Four flat filter panels in a pool robot share a flow of about 17 m³/h, and each needs this part to hold back dirt; that makes 120,000 a year. A panel is a plastic frame of 262 × 157.7 mm, 2.9 mm thick, moulded directly round the filtering layer; measured from the panel's centre, its opening is 242 × 137.7 mm, crossed by ribs 5 mm wide, and the outermost 3.5 mm at the sides and foot is a thin tongue that slides in grooves. The owner hoses it down often, in chlorinated water.

The layer must be thin, washable and able to lie flat in a mould, so it is woven polyester, 0.5 mm thick. One rectangle for the whole panel is cheaper to cut and place than a piece for each field between the ribs.

It measures 256 × 152 mm. That reaches about 7 mm under the frame on every side, enough for the plastic to close through the weave and hold it against suction. It also stops about 3 mm short of the panel's edge, so no threads stick out where the tongue slides. The corners have a 2 mm radius.

A steel-rule die cuts it in one stroke. The outline is the same after a half turn and either face up, so it can't be laid in the mould the wrong way round.

CAD program (OpenSCAD, mm):

```openscad
// Filter mesh.

$fn = 96;

FILTER_FOOT = 42.5;
FILTER_TOP = 206;
FILTER_SLOPE = 4.8;
PANEL_OUT = 131;
MESH_T = 0.5;

PANEL_FOOT = FILTER_FOOT + 6;
PANEL_TOP = FILTER_TOP - 0.4;
PANEL_H = (PANEL_TOP - PANEL_FOOT) / cos(FILTER_SLOPE);
MESH_SIZE = [2 * PANEL_OUT - 6, round(PANEL_H) - 6];

module centred(size, r) {
    offset(r = r)
        square([size[0] - 2 * r, size[1] - 2 * r], center = true);
}

linear_extrude(height = MESH_T)
    centred(MESH_SIZE, 2);
```
